In a robot's tool flange, air arrives through a fixed steel tube while the flange turns round it, up to 360° each way and 120 rpm. Design the piece that guides the tube's end and houses its seal. The flange has a Ø8 reamed hole, 8 mm deep from its rear face, with the air drilling at its bottom. The tube is ground to 2.99 mm and reaches 7.5 mm into the hole. The seal is an O-ring of 3 mm bore and 1.2 mm cord, and the reducer's flat output face closes the rear. Air is at 4 bar, and 1000 are needed each year.

It is a plain bearing and a seal housing in one, at low speed: π x 3 mm x 2 turns a second is 19 mm/s. Acetal runs on ground steel without oil. The gland is turned from rod.

The outside is 8.08 mm for a press fit, with chamfers to start it, and the length of 8 mm fills the hole. Pressing closes the bore, so it is made 3.15 mm to end near 3.07. That leaves 0.08 mm on the tube; a bore made to final size would grip it.

The O-ring's recess is open to the rear, so it slips over the ring, which already sits on the tube against the reducer's face. It is made 5.1 mm across and closes to about 5. The ring then has (5 - 2.99) / 2 = 1.0 mm for its 1.2 mm cord, a squeeze of 16%. The recess is 1.5 mm deep, which leaves the ring free endwise.

The recess's mouth has a smooth 0.3 mm x 45° chamfer. The free ring is 3 + 2 x 1.2 = 5.4 mm across, 0.4 mm more than the recess, and the edge of a square mouth would cut it as the flange goes on. The chamfer opens the mouth to about 5.6 mm, and leaves 1.2 mm of straight wall for the ring to seal on.

The model, in build123d:

```python
"""Air gland."""

from collections import namedtuple
from build123d import *

def on_z(z, spots):
    return [(x, y, z) for x, y in spots]


Cut = namedtuple("Cut", "kind spots up d depth")
DOWN = (0, 0, -1)
CENTRE = [(0, 0)]
PITCH = {2.5: 0.45, 3: 0.5, 4: 0.7, 5: 0.8, 6: 1.0, 8: 1.0}  # M8 is the fine thread, M8 x 1
CLEAR = {2.5: 2.9, 3: 3.4, 4: 4.5, 5: 5.5, 6: 6.6}
SINK_HEAD = 2.24  # ISO 10642 head, in screw diameters
LEAD_IN = 0.5
GLAND = (5, 1.5)
FLANGE_BORE = 8
GLAND_END = 8


def remove(solids):
    add(solids, mode=Mode.SUBTRACT)


def chamfered(section):
    """A half section of corners (diameter, z) or (diameter, z, chamfer) as points (radius, z)."""
    corners = [Vector(c[0] / 2, c[1]) for c in section]
    points = []
    for k, corner in enumerate(corners):
        neighbours = (corners[k - 1], corners[(k + 1) % len(corners)])
        points += [corner + (n - corner).normalized() * section[k][2] for n in neighbours] if len(section[k]) > 2 else [corner]
    return [(p.X, p.Y) for p in points]


def turned(section):
    return Solid.revolve(Face(Wire.make_polygon([(r, 0, z) for r, z in chamfered(section)])), 360, Axis.Z)


def cut_section(cut):
    d, depth = cut.d, cut.depth
    if cut.kind == "face":
        return [(0, depth), (d, depth), (d, 0), (0, 0)]
    if cut.kind == "tap":
        core, end = d - PITCH[d], depth + 3 * PITCH[d]
        return [(0, 0), (d, 0), (d, -depth), (core, -depth), (core, -end), (0, -end)]
    if cut.kind == "ream":
        return [(0, 0), (d + 0.6, 0), (d, -0.3), (d, -depth), (d - 0.2, -depth), (d - 0.2, -depth - 0.7), (0, -depth - 0.7)]
    if cut.kind == "seat":
        return [(0, 0), (d + 2 * LEAD_IN, 0), (d, -LEAD_IN), (d, -depth), (0, -depth)]
    if cut.kind == "sink":
        return [(0, 0), (SINK_HEAD * d, 0), (CLEAR[d], (CLEAR[d] - SINK_HEAD * d) / 2), (CLEAR[d], -depth), (0, -depth)]
    return [(0, 0), (d, 0), (d, -depth), (0, -depth - 0.3 * d * (cut.kind == "blind drill"))]


def machine(cuts):
    """Takes a table of round features out of the part being built."""
    for cut in cuts.values():
        tool = turned(cut_section(cut))
        remove([Plane(at, z_dir=cut.up) * tool for at in cut.spots])


GLAND_PRESS, GLAND_BORE = 0.08, 3.15  # the press closes the bore to 3.07, and the seal's recess to 5
SEAL_MOUTH = GLAND[0] + 0.1 + 2 * 0.3  # a smooth 45 degree chamfer opens the recess wider than the free ring, which is 5.4 across
AIR_GLAND = [(GLAND_BORE, 0, (SEAL_MOUTH - GLAND_BORE) / 2), (FLANGE_BORE + GLAND_PRESS, 0, 0.3), (FLANGE_BORE + GLAND_PRESS, GLAND_END, 0.4), (GLAND_BORE, GLAND_END)]
AIR_GLAND_CUTS = {"seal recess": Cut("flat drill", on_z(0, CENTRE), DOWN, GLAND[0] + 0.1, GLAND[1])}
section = AIR_GLAND
cuts = AIR_GLAND_CUTS

with BuildPart() as part:
    with BuildSketch(Plane.XZ):
        Polygon(*chamfered(section), align=None)
    revolve(axis=Axis.Z)
    machine(cuts or {})

result = part.part
```
